Job: carry three pinions at the entry of a robot's wrist and join the arm to a reducer. Datum: the arm's end face; x runs toward the wrist.

- Arm: bore 198 H7, 40 deep, open behind; outside 238.
- Reducer: its back lies at x = 53, with a 200 mm pilot 4 long. Twenty M10 screws on a 220 circle, first at 9°, run through into the arm.
- Pinions: 48 mm over the teeth, on a 162 circle at 90°, 216° and 324°. Teeth lie between x = 8 and 47.
- Each pinion has a needle bearing 28 outside, x = −10 to 6, with up to 700 N, and a ball bearing 30 × 7 at x = −73, with up to 270 N. Both loads are at the motor's steady 9 N m; for a second they can be three times as high. Behind the needles, at x = −15 to −11, a lip seal 22 × 28 × 4 sits in the same bore.
- Central wheels: 120 mm across; one 29 mm hub reaches back to x = −4.

The gears run in oil, and the joint faces go together with sealant. 1,000 a year.

Almost every face is round about one axis, so I turn the housing from 6061 and then bore it. The back is solid for 80 mm, from x = −73 to 7. That holds both bearings of each pinion in one piece of metal, and their seats are bored in one set-up so they stay in line.

In front, a 200 mm bore takes the wheels and the reducer's pilot. Each pinion gets a 50 mm pocket that reaches 6 mm into the wall and leaves 13 mm outside it. The pockets fall midway between screws and keep about 2 mm to the 11 mm holes, so oil stays in.

The outside steps from 238 mm to a pilot of 197.96 mm, and to 197 further back for an easy entry. A central recess, 34 mm wide and 12 deep, clears the hub. M5 threads at the rear hold washers over the ball bearings. An M8x1 oil plug goes in from the side.

The part in CadQuery (millimetres):

```python
"""Input housing. z runs toward the wrist, as the brief's x does; the arm's end face, x = 0 there, lies at z = -543 here."""

import math
import cadquery as cq

ARM_LENGTH = 1100
PLAY = 0.04
BREAK = 0.5  # lead-in of turned edges
PITCH = {5: 0.8}
CLEAR = {10: 11}
OIL_THREAD = (8, 1)
MODULE = 1.5
ARM_R = 119
ARM_FRONT = 557
INPUT_REAR, INPUT_FLOOR, A4_FACE = -616, -536, -490
WRIST_PINION = 30
WRIST_WHEEL = 78
SHAFT_R = MODULE * (WRIST_PINION + WRIST_WHEEL) / 2
SHAFT_ANGLE = {"A4": 90, "A5": 216, "A6": 324}  # round z, from +x toward +y
A4_SPIGOT, A4_CASE_R, A4_CASE_SCREWS = 200, 110, 20
DRILL_POINT = 1 / math.tan(math.radians(59)) / 2  # a 118 degree point, in diameters
A5_HUB = 12
INPUT_JOINT = ARM_FRONT - ARM_LENGTH
PINION_BORE = 28


def polar(r, angle, x=0, y=0):
    return x + r * math.cos(math.radians(angle)), y + r * math.sin(math.radians(angle))


def tip_d(module, teeth):
    return module * (teeth + 2)


def turn(profile):
    """Revolves (r, z) about z."""
    return cq.Workplane("XZ").polyline(profile).close().revolve(360, (0, 0), (0, 1))


PINION_SPOTS = [polar(SHAFT_R, a) for a in SHAFT_ANGLE.values()]
RETAINER_SPOTS = [polar(SHAFT_R, a + s * 16.5) for a in SHAFT_ANGLE.values() for s in (-1, 1)]  # wide washers overlap each 6903

rear_r, pilot_r, spigot_r = 197 / 2, (198 - PLAY) / 2, A4_SPIGOT / 2
body = turn([
    (0, INPUT_REAR),
    (rear_r - BREAK, INPUT_REAR),
    (rear_r, INPUT_REAR + BREAK),
    (rear_r, INPUT_JOINT - 35),
    (pilot_r, INPUT_JOINT - 35),
    (pilot_r, INPUT_JOINT),
    (ARM_R - BREAK, INPUT_JOINT),
    (ARM_R, INPUT_JOINT + BREAK),
    (ARM_R, A4_FACE - BREAK),
    (ARM_R - BREAK, A4_FACE),
    (spigot_r + BREAK, A4_FACE),
    (spigot_r, A4_FACE - BREAK),
    (spigot_r, INPUT_FLOOR),
    (0, INPUT_FLOOR),
])

# room for the A5 hub
body = body.cut(cq.Workplane("XY", origin=(0, 0, INPUT_FLOOR)).circle(34 / 2).extrude(-A5_HUB))

# 6903 seat H7, needle bearing seats and room for the pinion
seat_r, needle_r, room_r = 30 / 2, PINION_BORE / 2, tip_d(MODULE, WRIST_PINION) / 2 + 1
pinion_bore = turn([
    (0, INPUT_REAR),
    (seat_r + BREAK, INPUT_REAR),
    (seat_r, INPUT_REAR + BREAK),
    (seat_r, INPUT_REAR + 7),
    (needle_r + BREAK, INPUT_REAR + 7),
    (needle_r, INPUT_REAR + 7 + BREAK),
    (needle_r, INPUT_FLOOR - BREAK),
    (needle_r + BREAK, INPUT_FLOOR),
    (room_r, INPUT_FLOOR),
    (room_r, A4_FACE),
    (0, A4_FACE),
])
for x, y in PINION_SPOTS:
    body = body.cut(pinion_bore.translate((x, y, 0)))

# retainer screws
core = 5 - PITCH[5]
deep = 11 + 3 * PITCH[5]
retainer_hole = turn([
    (0, INPUT_REAR),
    (5 / 2, INPUT_REAR),
    (5 / 2, INPUT_REAR + 11),
    (core / 2, INPUT_REAR + 11),
    (core / 2, INPUT_REAR + deep),
    (0, INPUT_REAR + deep + core * DRILL_POINT),
])
for x, y in RETAINER_SPOTS:
    body = body.cut(retainer_hole.translate((x, y, 0)))

# case screws and fixture holes
flange_face = cq.Workplane("XY", origin=(0, 0, A4_FACE))
flange_depth = A4_FACE - INPUT_JOINT + 1
case_holes = (
    flange_face.polarArray(A4_CASE_R, 180 / A4_CASE_SCREWS, 360, A4_CASE_SCREWS)
    .circle(CLEAR[10] / 2)
    .extrude(-flange_depth)
)
fixture_holes = flange_face.polarArray(A4_CASE_R, 72, 360, 4).circle(7 / 2).extrude(-flange_depth)
body = body.cut(case_holes).cut(fixture_holes)

# oil hole
oil_hole = (
    cq.Workplane("YZ", origin=(ARM_R + 0.5, 0, (INPUT_FLOOR + A4_FACE) / 2))
    .circle(OIL_THREAD[0] / 2)
    .extrude(-22)
)
result = body.cut(oil_hole)
```
